Both wheel drives of a robot hang from one cross beam, which swings a little under the base plate. Datum: its top face, above the axle's middle; y astern.

- Two drive brackets bolt underneath, each with four M8 screws at x ±96 and ±124, y ±48. The wheels stand at x ±195.
- Two rubber pads with M8 studs stand on top at x ±60, y −20.
- Two springs, 26 mm outside, stand at x ±45, y 50. A 10 mm guide screw hangs from the base plate through each, and its 16 mm head stops the droop from below.
- The two pivots lie at x ±159, y −110, 84 mm below the datum. Swing: 5.7° down, 2° up.

At worst each wheel pushes up with 490 N and the pads take it. There is room for x ±165, y ±120. 120 a year.

A flat plate does the whole job, so it is laser-cut from 9.53 mm mild steel, tapped and powder-coated. It measures 292 × 150 mm, which keeps the bracket screws' centres at least 22 mm from its edges, and M8 threads get more than one diameter of depth.

The worst bending comes from a wheel outboard of its pad: 490 N × (195 − 60) mm = 66 N m. The pivot, pushing up with 490 × 20/90 = 109 N, adds 11 N m. At the two guide holes 125 mm of width is left, with a section modulus of about 1,890 mm³. That gives about 41 MPa, far below yield, and the plate stays stiff enough to hold the wheels upright.

The guide holes are slots, 25 × 12 mm, fore and aft. As the beam swings, the hanging screws wander about 7.5 mm forward and 3 mm back in it, so round holes would jam. The slots sit 1 mm ahead of the screws to share that out. The springs bear on the plate beside them.

The model, in CadQuery:

```python
"""Rocker. The beam that joins the two drive brackets. The pads and the springs stand on it, and the guide screws pass through its slots.
Here z = 0 is its underside; the brief's datum, the top face, lies at z = 9.53."""

import cadquery as cq

BRACKET_W = 150
BRACKET_SCREWS = (28, 96, (110, 0))
ROCKER_T, ROCKER_BEAM = 9.53, 292
PAD_AT = (60, -20)
GUIDE_AT = (45, 50)
GUIDE_SLOT = (25, 12)
GUIDE_SHIFT = 1


def both(points):
    """The points and their mirror images across x = 0."""
    return [(side * p[0], *p[1:]) for p in points for side in ((1, -1) if p[0] else (1,))]


def grid(along, across, at=(0, 0)):
    """The corners of a rectangle."""
    return [(at[0] + i * along / 2, at[1] + k * across / 2) for i in (-1, 1) for k in (-1, 1)]


rocker = (
    cq.Workplane("XY")
    .box(ROCKER_BEAM, BRACKET_W, ROCKER_T, centered=(True, True, False))
    .edges("|Z")
    .fillet(10)
    .faces(">Z")
    .workplane(origin=(0, 0, 0))
    .pushPoints(both([*grid(*BRACKET_SCREWS), PAD_AT]))
    .hole(8)  # tapped M8
    .pushPoints(both([(GUIDE_AT[0], GUIDE_AT[1] - GUIDE_SHIFT)]))
    .slot2D(*GUIDE_SLOT, angle=90)
    .cutThruAll()
)

result = rocker
```
